A bracket is needed on the nose of a field rover, to carry a 2D lidar and, above it, a stereo camera. 100 a year, out in the rain.

x runs forward from the ends of four 6 mm spacers, y from the middle, z up from the lidar's seat. The spacers end at x 0, y ±17, z 32 and 72, tapped M3. The lidar weighs 0.16 kg and has four M3 threads in its underside at x 19 and 59, y ±26. The camera, 0.1 kg with its neighbour, stands upright facing forward; two M3 threads in its back lie at y ±15, z 117.5.

Cable glands 24 mm across stand behind at y -37, z 65 and at y 50, z 14; keep them reachable from ahead. The hood of an air intake starts at y 25, between z 32 and 78, and reaches forward to x 6. The box's lid passes 5 mm behind x 0. Before the lidar is fitted, two screws must be lowered through its seat to the bumper's carrier, which the lidar's own screws hold under the seat. Carrier and bumper weigh about 0.17 kg, centred at x 60; two struts behind the carrier take the bumper's push. Allow ten times the weights for jolts.

One bend gives both seats, so this is an angle of 3 mm 5052 sheet, laser cut and bent at 4 mm inside radius. The alloy stands the weather bare.

The upright is 48 mm wide, so its edge at y -24 just clears the gland that starts at -25. Its other edge clears the intake's hood by 1 mm. At the foot it widens to 70 mm, the width of the shelf, which gives the lidar's screws at y ±26 9 mm to the edge. The shelf reaches x 74.

A window of 42 x 46 in the shelf lets the two screws down, and is covered by the lidar later. A second one, 22 x 32 in the upright, saves a few grams.

The spacers take clinched studs in 3 mm holes. The camera's screws are countersunk from behind, so nothing stands out toward the lid.

Ten times the lidar's weight, 16 N at 36 mm, is 0.58 N m. Bumper and carrier, 17 N at 57 mm, add 0.97 N m if the struts bear none of it. Beside the upright's window and stud holes 20 mm of width is left: 52 MPa, a third of the 160 MPa that 5052-H32 bears at least before it yields.

The model, in CadQuery:

```python
"""Front bracket.

Here z points forward from the spacers' ends, y down from 4 mm above the lidar's seat, and x toward the brief's -y.
The constants count from the rover's middle and the ground, 154 behind and 62 below the brief's datum."""

import math

import cadquery as cq

FRONT = (1, 0)
REAR = (-1, 0)
SIDES = (-1, 1)
M3_CLEAR = 3.4
STUD_HOLE = 3
BRACKET_T, BRACKET_R, END_OUT = 3, 4, 154
BEND = BRACKET_T + BRACKET_R
FRONT_W, FRONT_TOP, FRONT_SHELF_Z, FRONT_SHELF_W, FRONT_SHELF_END, FRONT_FLARE = 48, 189.5, 62, 70, 228, 20
RIB_Y = {REAR: 31.5, FRONT: 17}
RIB_Z = (94, 134)
STEREO_Z = 179.5
STEREO_HOLES = 30
SCANNER_X = 193
SCANNER_HOLES = (40, 52)
SHELF_WINDOW = (42, 46)
PLATE_WINDOW = (22, 32)
PLATE_WINDOW_Z = 89


def bent(width, thickness, radius):
    """A right-angle bend that starts at y = 0 and turns toward +z."""
    outer = thickness + radius
    s = math.sqrt(0.5)
    return (
        cq.Workplane("YZ")
        .threePointArc((outer * s, outer - outer * s), (outer, outer))
        .lineTo(radius, outer)
        .threePointArc((radius * s, outer - radius * s), (0, thickness))
        .close()
        .extrude(width / 2, both=True)
    )


FRONT_BEND_Z = FRONT_SHELF_Z + BRACKET_R
STEREO_SCREWS = [(side * STEREO_HOLES / 2, FRONT_BEND_Z - STEREO_Z) for side in SIDES]  # in the bracket, whose y points down
COUNTERSINK_D = 6.72  # ISO 10642 M3


def front_bracket_plate():
    foot, waist = FRONT_SHELF_W / 2, FRONT_W / 2
    top = FRONT_BEND_Z - FRONT_TOP
    plate = (
        cq.Workplane("XY")
        .polyline([
            (foot, 0), (-foot, 0), (-foot, foot - waist - FRONT_FLARE), (-waist, -FRONT_FLARE),
            (-waist, top), (waist, top), (waist, -FRONT_FLARE), (foot, foot - waist - FRONT_FLARE),
        ])
        .close()
        .extrude(BRACKET_T)
        .faces("<Y").edges("|Z").fillet(1)
    )
    window = (
        cq.Workplane("XY", origin=(0, FRONT_BEND_Z - PLATE_WINDOW_Z, 0))
        .rect(*PLATE_WINDOW)
        .extrude(BRACKET_T)
        .edges("|Z").fillet(5)
    )
    studs = (
        cq.Workplane("XY")
        .pushPoints([(side * RIB_Y[FRONT], FRONT_BEND_Z - z) for side in SIDES for z in RIB_Z])
        .circle(STUD_HOLE / 2)
        .extrude(BRACKET_T)
    )
    return plate.cut(window).cut(studs)


def front_bracket_shelf():
    start = END_OUT + BEND
    length = FRONT_SHELF_END - start
    outer_face = cq.Workplane("XZ", origin=(0, BEND, BEND))
    shelf = (
        outer_face.center(0, length / 2)
        .rect(FRONT_SHELF_W, length)
        .extrude(BRACKET_T)
        .faces(">Z").edges("|Y").fillet(2)
    )
    scanner = cq.Workplane("XZ", origin=(0, BEND, BEND + SCANNER_X - start))
    window = scanner.rect(*SHELF_WINDOW).extrude(BRACKET_T).edges("|Y").fillet(5)
    holes = (
        cq.Workplane("XZ", origin=(0, BEND, BEND + SCANNER_X - start))
        .rarray(SCANNER_HOLES[1], SCANNER_HOLES[0], 2, 2)
        .circle(M3_CLEAR / 2)
        .extrude(BRACKET_T)
    )
    return shelf.cut(window).cut(holes)


bracket = (
    front_bracket_plate()
    .union(bent(FRONT_SHELF_W, BRACKET_T, BRACKET_R))
    .union(front_bracket_shelf())
)

# The screws enter from the face at z = 0
result = (
    bracket
    .copyWorkplane(cq.Workplane(cq.Plane(origin=(0, 0, 0), xDir=(1, 0, 0), normal=(0, 0, -1))))
    .pushPoints([(x, -y) for x, y in STEREO_SCREWS])
    .cskHole(M3_CLEAR, COUNTERSINK_D, 90, depth=BRACKET_T + 1)
)
```
